- Drives two wheels on one side of a toy robot and carries them.
- Datum: middle of the frame column that it passes through, x outward.
- Gear: a socket from x = -11.65 to -6.45 mm, 5.12 mm round with flats 3.92 mm apart at its inner end, opening outward at 0.6° a side.
- Column: 12.5 mm thick, 5.1 mm bore; barbs 4.4 mm apart at x = ±3.4 mm; round lands of 5.6 mm from x = 4.15 to 6.25 mm.
- Wheels: centred at x = 18.25 and 33.5 mm, hubs 15.2 mm long, starting at 14.75 and 30.0 mm. Bores 4.96 mm with flats 3.76 mm apart where they start, opening outward at 0.6° a side; two clips in each reach 0.3 mm inside the flats, 1.1 to 1.4 mm from the hub's start.
- Load: 0.064 N m; 3.2 N, at worst all on the outer wheel.
- Up to 130 rpm, without grease in the column. Fitted by a child, from outside.
- 40,000 a year.

This axle turns dry in plastic and has necks and notches that would need machining in steel. Moulded acetal slides well and gets them for nothing. The mould parts along its length.

A 5.4 mm collar runs on the column's 5.6 mm lands and stops the axle inward. The 4.8 mm stem clears the bore, and two 4.3 mm necks let the column's barbs hold it. Flats 3.8 mm apart at both ends carry the torque: 6 × 64 / (3.25² × 5) = 7 MPa at their edges if they bear on 5 mm. Socket and bores open outward, so they bear on less; on 2 mm it's 18 MPa, still far below acetal's yield at about 60 MPa. A shoulder at x = 14.7 mm sets the inner wheel, and notches 0.4 mm deep take the clips.

With all 3.2 N on the outer wheel, 28.3 mm beyond the middle of the lands, the moment there is 91 N mm; the neck's 7.8 mm³ section modulus keeps the stress below 12 MPa. Slots lighten the thick collar length so that it doesn't sink.

CAD program (build123d, mm):

```python
"""Axle. Along x from the robot's middle: the column's middle, x = 0 in the brief, is at x = 62.5 here. Its flats carry the torque, the barbs of a rod's hole snap into its two necks, and each rim's clips into a pair of notches."""

import math
from build123d import *

U = 12.5  # grid pitch
PLAY = 0.05  # between neighbours on the grid
DRAFT = 0.6
STAR_ROOT = 2.8
STAR_DEEP = 2.1
NECK_D = 4.0
HEAD_D = 5.0
HEAD_AT = 2.95
RAMP = 50  # degrees from the axis, of the barbs' backs and of the stem's ends that meet them
BARB_D = 4.4
ARM_TIP = 2.3
CREST_AT = 2.85
FLIP = Rot(180, 0, 0)


def drafted(outline, high, angle=DRAFT):
    """An outline on z = 0, drawn up with its walls leaning in."""
    with BuildPart() as body:
        with BuildSketch():
            Polygon(*outline, align=None)
        extrude(amount=high, dir=(0, 0, 1))
        draft(body.faces().filter_by(Axis.Z, reverse=True), Plane.XY, angle)
    return body.part


def oblong(x0, x1, half):
    return [(x0, -half), (x1, -half), (x1, half), (x0, half)]


def behind_head(radius):
    return HEAD_AT + (radius - NECK_D / 2) / math.tan(math.radians(RAMP))


HUB_TOP = 11.3
OUTER_WHEEL, WHEEL_PITCH = 96, 15.25
AXLE_D = HEAD_D
AXLE_FLATS = 3.8
DRIVE_DEEP = 5.2
AXLE_COLLAR_D, AXLE_STEM_D, COLLAR_LEAD = 2 * STAR_ROOT - 0.2, 4.8, 0.3  # its collar runs on the column's round lands, and its stem clears the bore
CLIP_BARB = [(0.3, -0.1), (1.1, 0.3), (1.4, 0.3), (2.0, -0.1)]  # from the hub's foot, and in from the axle's flat
COLUMN = 5  # grid units from the middle to the rod that bears an axle
HUB_PROUD = 0.4
HUB_FOOT = HUB_TOP + HUB_PROUD + PLAY - WHEEL_PITCH
SHOULDER_AT = OUTER_WHEEL - WHEEL_PITCH + HUB_FOOT - PLAY
LID_AT = 47.8
LID_THICK = 2

face, end = U / 2 + LID_AT + LID_THICK, OUTER_WHEEL + HUB_TOP - 0.2
start, flat = face - DRIVE_DEEP + 0.15, AXLE_FLATS / 2
notches = [(OUTER_WHEEL - k * WHEEL_PITCH + HUB_FOOT + up, flat - deep - 0.1) for k in (1, 0) for up, deep in CLIP_BARB]
side = [(start, flat - 0.3), (start + 0.5, flat), (face + 0.3, flat), (face + 0.3, AXLE_D), (SHOULDER_AT, AXLE_D), (SHOULDER_AT, flat), *notches, (end - 0.8, flat), (end, flat - 0.4)]
full, collar, stem, waist = AXLE_D / 2, AXLE_COLLAR_D / 2, AXLE_STEM_D / 2, BARB_D / 2 - 0.05
neck = [(CREST_AT - 0.05, waist), (behind_head(waist) + 0.05, waist), (behind_head(stem) + 0.05, stem)]
flanks = {-1: [(ARM_TIP, full)], 1: [(STAR_DEEP - COLLAR_LEAD, collar), (STAR_DEEP, stem)]}
necks = [(COLUMN * U + s * (U / 2 - deep), r) for s in (-1, 1) for deep, r in (flanks[s] + neck)[::-s]]
with BuildPart() as axle:
    with BuildSketch():
        Polygon(*[(start, 0), (start, full - 0.4), (start + 0.6, full), *necks, (SHOULDER_AT, collar), (SHOULDER_AT, full), (end - 0.4, full), (end, full - 0.4), (end, 0)][::-1], align=None)
    revolve(axis=Axis.X)
    with BuildSketch():
        Polygon(*[(x, -y) for x, y in side], *side[::-1], align=None)
    extrude(amount=AXLE_D, both=True, mode=Mode.INTERSECT)
    with Locations(Pos(0, 0, 0.8), FLIP * Pos(0, 0, 0.8)):  # cored out between its journal and the wheels
        add(drafted(oblong((COLUMN + 0.5) * U + 0.5, SHOULDER_AT - 0.7, 0.6), AXLE_D, -1), mode=Mode.SUBTRACT)

result = axle.part
```
